- Walkway, equipment base and fuel tank top on a mining loader's right rear side.
- Datum: frame rail's outer face (u = 0, outward) and the deck's own front edge (v = 0, rearward), mm.
- Side wall's inner face: u = 935 to v = 1,404, then straight to u = 435 at v = 2,360; inside bend radius 75.
- Cross plates below at v = 0, 570 and 2,120; bumper at 2,360. Fuel lies between the last two cross plates; nothing may leak.
- Openings: filler 100 at (640, 1,380); fuel pipe 20 at (60, 660); level sender M24 at (50, 770).
- M12 feet: u 355 and 585 at v 195, 765; u 310 and 630 at v 133, 827; u 780 at 925, 1,195; u 180 at 970, 1,610; u 485 at 1,780, 1,900; u 140 at 205, 475; u 740 and 900 at 100; u 415 at 1,000, 1,600.
- Load: 2 kN of people anywhere.
- 60 a year.

One flat plate does all three jobs. Separate brackets on a thin tank top would mean more welds over fuel, and each is a possible leak.

I take S355, 16 mm thick. Two people in the middle of the 935 mm span, carried by a strip 300 mm wide, bend it with 467 Nm / 12,800 mm³ = 36 MPa. That leaves plenty for the shaking of batteries and silencer.

On smooth plate beside a fuel filler, boots would slip once it is wet with diesel or mud. So all of the top that the equipment leaves free gets a non-slip coat: two-pack epoxy with coarse grit, which stands up to diesel. It goes on after the last weld to the deck, whose heat would burn it. The equipment's feet and a 45 mm circle about the level sender's hole are masked, as grit under them would let bolts work loose and the seal leak. Where boots wear the coat smooth, it has to be renewed.

The outline follows the rail and the inside of the side wall. The corner where the wall turns is rounded to 80 mm, a little more than the wall's 75 mm bend, so the bend doesn't ride on it. Between rail and wall the plate has no play and can't be dropped in: the wall is set against it afterwards, and welded.

All holes are cut in the same set-up as the outline, which places the equipment without marking out. The twenty foot holes are 13.5 mm, clear for M12. They aren't threaded, because over the tank a thread through the plate would open into the fuel; each takes a closed nut welded underneath. The level sender's hole is the exception: drawn at its thread's 24 mm, it is cut to 21 mm and tapped M24, and the sender's own seal closes it.

CAD program (FreeCAD, mm):

```python
"""Right deck. x = 520 + u and y = -2960 - v; the top is at z = 0, with the plate below it. Its non-slip coat isn't drawn."""

import FreeCAD as App
import Part
from FreeCAD import Vector
from math import atan2, cos, degrees, radians, sin

RAIL_X = 520
BOX_X = 1480
BOX_FRONT = -2960
BOX_KNEE = -4370
BOX_WALL_T = 25
BOX_PLATE_T = 16
TAIL_X = 915
TAIL_Y = -5450
POST_X = 715
BUMPER_Y = -5320
BOX_LINE = [(BOX_X, BOX_FRONT), (BOX_X, BOX_KNEE), (TAIL_X, TAIL_Y), (POST_X, TAIL_Y)]
BOX_BEND_R = 75
GUARD_X = 890
FILLER_AT = (1160, -4340)
FUEL_PORT = (580, -3620)
ISOLATOR_AT = (1340, -3060)
SENDER_AT = (570, -3730)
BATTERY_AT, FIRE_AT, SILENCER_AT, CONTROL_BOX_AT = [(875, -3440), (1105, -3440)], [(1300, -4020)], (700, -4250), (660, -3300)
CASE_AT = ((BATTERY_AT[0][0] + BATTERY_AT[1][0]) / 2, BATTERY_AT[0][1])  # the batteries' cover
CASE_L = 630
CASE_FOOT = 54
SILENCER_BOLT = 320
TAILPIPE_LEG = (1005, -4800)
SHIELD_Y = (-4620, -3860)
CLEARANCE = {8: 9, 10: 11, 12: 13.5, 16: 17.5, 20: 22, 24: 25}


def toward(point, length, angle):
    return (point[0] + length * cos(radians(angle)), point[1] + length * sin(radians(angle)))


def heading(a, b):
    return degrees(atan2(b[1] - a[1], b[0] - a[0]))


def discs(centres, d):
    """Round cutters through the plate."""
    return [Part.makeCylinder(d / 2, BOX_PLATE_T + 2, Vector(u, v, -BOX_PLATE_T - 1)) for u, v in centres]


def beside(points, distance):
    """The line that runs at a distance to the left of another."""
    result = []
    for i, p in enumerate(points):
        before = heading(points[i - 1], p) if i else heading(p, points[1])
        after = heading(p, points[i + 1]) if i < len(points) - 1 else before
        turn = (after - before + 180) % 360 - 180
        result.append(toward(p, distance / cos(radians(turn / 2)), before + turn / 2 + 90))
    return result


def around(centre, spots):
    return [(centre[0] + u, centre[1] + v) for u, v in spots]


def pattern(centre, du, dv):
    return [(centre[0] + u, centre[1] + v) for u in sorted({-du, du}) for v in sorted({-dv, dv})]


def box_plan(front, back):
    """The room inside the box's wall, between two edges."""
    _, knee, tail, _ = beside(BOX_LINE, -BOX_WALL_T)
    rear = knee[0] + (tail[0] - knee[0]) * (back - knee[1]) / (tail[1] - knee[1])
    return [(RAIL_X, front), (knee[0], front), knee, (rear, back), (RAIL_X, back)]


BATTERY_FEET, FIRE_FEET = [c for at in BATTERY_AT for c in pattern(at, 0, 285)], [c for at in FIRE_AT for c in pattern(at, 0, 135)]
CASE_BOLTS = pattern((0, 0), 160, CASE_L / 2 + CASE_FOOT - 22)
SILENCER_FEET, CONTROL_BOX_FEET = pattern(SILENCER_AT, 0, SILENCER_BOLT) + pattern(TAILPIPE_LEG, 0, 60), pattern(CONTROL_BOX_AT, 0, 135)
ISOLATOR_FEET, SHIELD_FEET = pattern(ISOLATOR_AT, 80, 0), [(GUARD_X + 45, y) for y in (SHIELD_Y[0] + 60, SHIELD_Y[1] - 100)]
DECK_FEET = BATTERY_FEET + FIRE_FEET + SILENCER_FEET + CONTROL_BOX_FEET + ISOLATOR_FEET + SHIELD_FEET + around(CASE_AT, CASE_BOLTS)

plan = [Vector(x, y, 0) for x, y in box_plan(BOX_FRONT, BUMPER_Y)]
plate = Part.Face(Part.makePolygon(plan + plan[:1])).extrude(Vector(0, 0, -BOX_PLATE_T))

# the bend at the knee
knee = plan[2] + Vector(0, 0, -BOX_PLATE_T / 2)
plate = plate.makeFillet(BOX_BEND_R + 5, [e for e in plate.Edges if e.CenterOfMass.distanceToPoint(knee) < 0.01])

holes = discs([FILLER_AT], 100)
holes += discs([FUEL_PORT], 20)
holes += discs([SENDER_AT], 24)
holes += discs(DECK_FEET, CLEARANCE[12])

result = plate.cut(holes)
Part.show(result)
```
